- A CNC rotary table takes 400 V motor power and 24 V signals through one round connector. This part holds it over a 76 mm round opening in the painted end cover, and comes off with its wiring.
- Datum: the opening's centre, which is also the connector's.
- End cover: four M5 threads at (±41, ±41) mm. Foam 1.5 mm thick lies between, held to 1 mm by washers 10 mm across.
- Connector, from outside: 50.8 mm square flange on a conductive gasket, four 3.7 mm holes on a 39.7 mm square, body 41 mm across behind.
- Inside, two hexagon posts, M6 x 80 mm and 10 mm across flats, one above and one below the connector, take the tied power and signal looms. Their screws have 10 mm heads.
- The metal must be earthed by its own M5 ring terminal, inside.
- Loads: plugging by hand, and tugs on the looms.
- Coolant splashes outside, IP54.
- 60 needed yearly.

Earthing decides the finish. The connector's shell earths through its conductive gasket, so the steel is zinc plated; paint would insulate it. Foam and the cover's paint lie behind the plate, so it has its own M5 earth stud, pressed into a 5 mm hole 31 mm to one side. The stud's 10 mm washer clears the opening's edge by 2 mm.

The plate is laser cut from 3 mm DC01 sheet, with no tooling to pay for. That thickness gives the connector's M3 screws six turns of thread, so no loose nuts are needed behind. A 42 mm hole clears the 41 mm body.

The posts sit 31.5 mm above and below centre, where there is little choice. Outside, their screw heads clear the connector's flange by 1.1 mm; inside, the posts' corners clear the 76 mm opening by at least 0.7 mm, however they are turned, so the wired plate lifts straight out.

At 100 mm square, the plate leaves at least 12 mm of foam round the opening. Four 5.8 mm holes take the M5 screws.

The model, in build123d:

```python
"""Connector plate."""

from build123d import *

def border(width, height, across, up):
    """Evenly spaced places round a rectangle."""
    return [(width * (i / (across - 1) - 0.5), height * (j / (up - 1) - 0.5))
            for i in range(across) for j in range(up) if i in (0, across - 1) or j in (0, up - 1)]


CLEAR = {3: 3.4, 5: 5.8, 6: 6.6, 8: 9, 10: 11, 16: 17.5}
EDGE = 10
END_T = 3
PANEL_SIZE = (100, 100)
PANEL_SCREWS = border(82, 82, 2, 2)
SOCKET_HOLE = 42
SOCKET_SCREWS = border(39.7, 39.7, 2, 2)
POSTS_AT = [(0, -31.5), (0, 31.5)]
PANEL_STUD_AT = (-31, 0)
DOWN = (Align.CENTER, Align.CENTER, Align.MAX)
CUT = Mode.SUBTRACT


def below(z, places=((0, 0),)):
    return [Pos(x, y, z) * Rot(180, 0, 0) for x, y in places]


def drill(places, d, depth):
    with Locations(*places):
        Cylinder(d / 2, depth, align=DOWN, mode=CUT)


def make_sheet(size, corner, thickness, holes, window=None):
    with BuildPart() as sheet:
        with BuildSketch():
            RectangleRounded(*size, corner)
            if window:
                RectangleRounded(*window, EDGE, mode=CUT)
            for d, places in holes:
                with Locations(*places):
                    Circle(d / 2, mode=CUT)
        extrude(amount=thickness)
    return sheet.part


CONNECTOR_PLATE = PANEL_SIZE, 6, END_T, [(CLEAR[5], PANEL_SCREWS), (CLEAR[6], POSTS_AT), (SOCKET_HOLE, [(0, 0)])]

with BuildPart() as plate:
    add(make_sheet(*CONNECTOR_PLATE))
    drill(below(0, SOCKET_SCREWS), 3, END_T)
    drill(below(0, [PANEL_STUD_AT]), 5, END_T)

result = plate.part
```
